On a pivot pin between two plates sit a rocker and, next to it, a thin safety hook. Something must keep the hook beside the rocker, where a pin head can reach it.

- The plates' inner faces are 80 mm apart.
- The rocker's hub is 58.5 mm long and the hook 3 mm thick, with an eye of 22 mm diameter.
- The pin measures 11.94 mm.
- Rocker and hook must swing freely. Total end play: 0.5 to 1 mm.
- No load but the hook's side thrust, which is slight.
- Indoors, occasional condensation.
- 1500 a year.

Rocker and hook leave 80 - 58.5 - 3 = 18.5 mm on the pin. A plain sleeve 17.6 mm long fills it and leaves 0.9 mm of play in all.

It carries next to nothing, so ease of making decides: free-cutting steel, drilled and parted from bright bar in one run, then zinc-plated. The bore is 12.2 mm, loose on the pin, so it needs no reaming and slips on during assembly. The outside is 16 mm. That gives a 1.9 mm wall and a flat ring for the hook's eye to bear on, well inside the eye's 22 mm.

CAD program (CadQuery, mm):

```python
"""Hook spacer."""

import cadquery as cq

SIDE_PLAY, FLOAT = 0.5, 0.2  # between levers that pass each other, and at a welded, coated plate; round what sits loose on a pin
INNER_X = 40
PIN_D = 12
LEVER_T = 12
LINK_T = 6
LINK_X = LEVER_T / 2 + SIDE_PLAY
GRIP = 2 * (LINK_X + LINK_T)
ROCKER_GRIP = GRIP + 2 * (SIDE_PLAY + LINK_T)
SPACER_D = 16
HOOK_T = 3
HOOK_X = -ROCKER_GRIP / 2 - HOOK_T - FLOAT
outside = SPACER_D
bore = PIN_D + FLOAT
length = INNER_X + HOOK_X - FLOAT

result = cq.Workplane("XY").circle(outside / 2).circle(bore / 2).extrude(length)
```
